- Softens the end of the opening stroke in a small air gripper, on every cycle.
- It lies on the flat top of the piston, round a Ø7.88 rod, and must stay there when the piston draws back.
- It strikes the flange of a bronze bush: Ø14 outside, with a Ø8.5 mouth.
- At the end of the stroke, piston and flange should stand 1.5 mm apart.
- Piston speed 50 mm/s; force up to 355 N at 7 bar.
- The cylinder round it is Ø25.4 and holds greased, filtered air at 10 to 40 °C.
- 300 a year, and spares for overhauls.

Nitrile rubber stands the grease and gives under the blow. A plain washer does the job, so it is laser cut from 1.5 mm sheet, which sets the gap between piston and flange without further work. The hole is cut first, while the sheet still holds the piece.

The hole is 7.6 mm, 0.28 mm smaller than the rod, so the washer grips it and needs no groove or glue. The outside matches the flange at 14 mm. That gives about 97 mm² of contact, or 3.7 MPa at the full 355 N. There is 5.7 mm of free room round it to bulge into. How long it lasts under this pressure has to be tested.

CAD program (FreeCAD, mm):

```python
"""Bumper."""

import FreeCAD as App
import Part
from FreeCAD import Vector

BUMPER_BORE, BUMPER_D, BUMPER_T = 7.6, 14, 1.5

bumper = Part.makeCylinder(BUMPER_D / 2, BUMPER_T)
bore = Part.makeCylinder(BUMPER_BORE / 2, BUMPER_T + 2, Vector(0, 0, -1))

result = bumper.cut(bore)
Part.show(result)
```
